- This plate carries a removable plate holder, 80 x 120 mm and flat underneath, under a pressing roller.
- Datum: centre of the top face, y to the rear.
- Holder: sits on two 3 mm pins at (0, ±36) that stand 6 mm proud. Nothing else may rise above the top face.
- Underneath, 10 mm down: two guide blocks, each with four M3 threads 3 mm deep, at x = ±23.5 and ±38.5, y = 42.5 and 52.5.
- Also underneath: a drive lug with M4 threads at x = -14 and 8, y = 18.5 and 38.5.
- Wheel blocks bear on both sides, 82 mm apart, with M3 screws at y = -56 and -30, 5 mm below the top.
- Switch flag, 8 wide and 1 thick, M3 button screws at (29.5, 33.5) and (36.5, 33.5), leaving to the right.
- Load: 150 N down anywhere from y = -64 to 64. Wheels carry at y = -43, guide blocks at y = 47.5.
- Length available: y = -68 to 71.
- One per machine, 200 a year.

With 150 N midway between wheels and guide blocks the bending is 150 x 90.5 / 4 = 3.4 N m, under 3 MPa in a plate 82 x 10 mm. Strength is no issue. The thickness serves the screws: an M3 thread in the side has 3.5 mm of metal above and below it.

The plate is 120 mm long, like the holder. I mill it from 6061, with all upright holes and the flag's seat cut from the top in one set-up, so pins, guide blocks and lug keep their places to each other.

Every head is sunk. The guide blocks' counterbores are 4.5 mm deep, so an M3 x 8 screw reaches 2.5 mm into a thread of 3. The outer ones would leave a feather of metal at the edge, so they are opened to the side. The flag's seat is 3 mm deep for 1 mm of sheet and a head of 1.65 mm, and 8.2 mm wide to keep the flag from turning. The pins are pressed into holes of 2.98 mm.

The model, in FreeCAD:

```python
"""Carriage plate."""

import math
import FreeCAD as App
import Part
from FreeCAD import Vector

SIDES = (-1, 1)
DECK_Z = 68
PITCH = {3: 0.5, 4: 0.7, 5: 0.8, 6: 1}
CLEARANCE = {3: 3.4, 4: 4.5, 5: 5.5}
COUNTERBORE = {3: 6, 4: 7.5}
DRILL_POINT, TAP_ROOM = 118, 3  # point angle; pitches drilled past a blind thread
EDGE_BREAK = 0.3
DOWEL_PRESS = 2.98
BLOCK_H = 10
BLOCK_HOLES = [(x, y) for x in (-7.5, 7.5) for y in (-5, 5)]  # size 9 miniature guide
WHEEL_D = 23
CARRIAGE_Y, CARRIAGE_W, CARRIAGE_L, CARRIAGE_T, CARRIAGE_CORNER = 68.5, 82, 120, 10, 1.5
RAIL_X = 31
BLOCK_Y = 116
BLOCK_SINK = 4.5
RAIL_SEAT = 1
RAIL_Z = DECK_Z - RAIL_SEAT
CARRIAGE_Z = RAIL_Z + BLOCK_H + CARRIAGE_T
CARRIAGE_BLOCK_HOLES = [(s * RAIL_X + x, BLOCK_Y - CARRIAGE_Y + y) for s in SIDES for x, y in BLOCK_HOLES]
LUG_Y = 97
LUG_SINK = 4.4
LUG_HOLES = [(x, y) for x in (-14, 8) for y in (-10, 10)]  # off centre, so that the lug goes on one way only
CARRIAGE_LUG_HOLES = [(x, LUG_Y - CARRIAGE_Y + y) for x, y in LUG_HOLES]
ADAPTER_PINS = [(0, -36), (0, 36)]
WHEEL_SQUEEZE = 0.05
WHEEL_Y, WHEEL_Z = 25.5, DECK_Z + WHEEL_D / 2 - WHEEL_SQUEEZE
WHEEL_BLOCK_HOLES = [(s * 13, CARRIAGE_Z - CARRIAGE_T / 2 - WHEEL_Z) for s in SIDES]
FLAG_L = 34
FLAG_W = 8
FLAG_T = 1
FLAG_HOLES = (-30, -23)
FLAG_X, FLAG_Y, FLAG_SINK = 59.5, 102, 3
FLAG_PLAY = 0.2
SEAT_R = 3


def facing(origin, way):
    """A place whose z points the given way."""
    return App.Placement(Vector(*origin), App.Rotation(Vector(0, 0, 1), Vector(*way)))


def cut_corners(w, h, c):
    """A rectangle with its corners cut off."""
    right = [(w / 2 - c, -h / 2), (w / 2, c - h / 2), (w / 2, h / 2 - c), (w / 2 - c, h / 2)]
    return right + [(-x, -y) for x, y in right]


CARRIAGE_OUTLINE = cut_corners(CARRIAGE_W, CARRIAGE_L, CARRIAGE_CORNER)


def blank(corners, thickness):
    """A milled plate under z = 0, with the edges of both faces broken."""
    points = [Vector(x, y, -thickness) for x, y in corners]
    plate = Part.Face(Part.makePolygon(points + points[:1])).extrude(Vector(0, 0, thickness))
    edges = [e for e in plate.Edges if abs(e.Vertexes[0].Z - e.Vertexes[1].Z) < 1e-6]
    return plate.makeChamfer(EDGE_BREAK, edges)


def point(d):
    """The height of a drill's point."""
    return d / 2 / math.tan(math.radians(DRILL_POINT / 2))


def tap_drill(m):
    return round(m - PITCH[m], 2)


def bored(*steps):
    """A round hole under the origin, through the steps (diameter, depth) of its section."""
    points = [Vector(0, 0, 0)] + [Vector(d / 2, 0, -z) for d, z in steps]
    if steps[-1][0]:
        points.append(Vector(0, 0, -steps[-1][1]))
    section = Part.Face(Part.makePolygon(points + points[:1]))
    return section.revolve(Vector(0, 0, 0), Vector(0, 0, 1), 360)


def tapped(m, depth):
    """A blind thread, with its tap drill run on past it."""
    d, deep = tap_drill(m), depth + TAP_ROOM * PITCH[m]
    return bored((m, 0), (m, depth), (d, depth), (d, deep), (0, deep + point(d)))


def seat(d, depth, lead_in):
    """A bore with a lead-in."""
    return bored((d + 2 * lead_in, 0), (d, lead_in), (d, depth))


def counterbored(m, sink):
    return bored((COUNTERBORE[m], 0), (COUNTERBORE[m], sink), (CLEARANCE[m], sink), (CLEARANCE[m], CARRIAGE_T))


def flag_seat(blade, long, middle):
    """The seat of a flag that ends in its blade at the given place."""
    length, width = long + SEAT_R + 2 * FLAG_T, FLAG_W + FLAG_PLAY
    corner = Vector(blade + (SEAT_R - long) / 2 - length / 2, middle - width / 2, -FLAG_SINK)
    box = Part.makeBox(length, width, FLAG_SINK, corner)
    upright = [e for e in box.Edges if abs(e.Vertexes[0].Z - e.Vertexes[1].Z) > 1e-6]
    return box.makeFillet(SEAT_R, upright)


def copies(shape, places):
    return [shape.translated(Vector(x, y, 0)) for x, y in places]


WHEEL_BLOCK_THREAD = 7
CARRIAGE_SIDE_HOLES = [(WHEEL_Y - CARRIAGE_Y + y, WHEEL_Z + z - CARRIAGE_Z) for y, z in WHEEL_BLOCK_HOLES]
CARRIAGE_FLAG_HOLES = [(FLAG_X + x, FLAG_Y - CARRIAGE_Y) for x in FLAG_HOLES]
EDGE_NOTCHES = [(x, y) for x, y in CARRIAGE_BLOCK_HOLES if abs(x) > RAIL_X]

plate = blank(CARRIAGE_OUTLINE, CARRIAGE_T)
plate = plate.cut(copies(counterbored(3, BLOCK_SINK), CARRIAGE_BLOCK_HOLES))
# the outer counterbores open to the edge, and leave no feather there
notch = Part.makeBox(4, COUNTERBORE[3], BLOCK_SINK, Vector(-2, -COUNTERBORE[3] / 2, -BLOCK_SINK))
plate = plate.cut(copies(notch, [(x + math.copysign(2, x), y) for x, y in EDGE_NOTCHES]))
plate = plate.cut(copies(counterbored(4, LUG_SINK), CARRIAGE_LUG_HOLES))
plate = plate.cut(copies(seat(DOWEL_PRESS, CARRIAGE_T, EDGE_BREAK), ADAPTER_PINS))
plate = plate.cut(flag_seat(FLAG_X, FLAG_L, FLAG_Y - CARRIAGE_Y))
plate = plate.cut(copies(bored((3, 0), (3, CARRIAGE_T)), CARRIAGE_FLAG_HOLES))
thread = tapped(3, WHEEL_BLOCK_THREAD)
plate = plate.cut([
    thread.transformed(facing((s * CARRIAGE_W / 2, y, z), (s, 0, 0)).toMatrix())
    for s in SIDES for y, z in CARRIAGE_SIDE_HOLES
])

result = plate.removeSplitter()
Part.show(result)
```
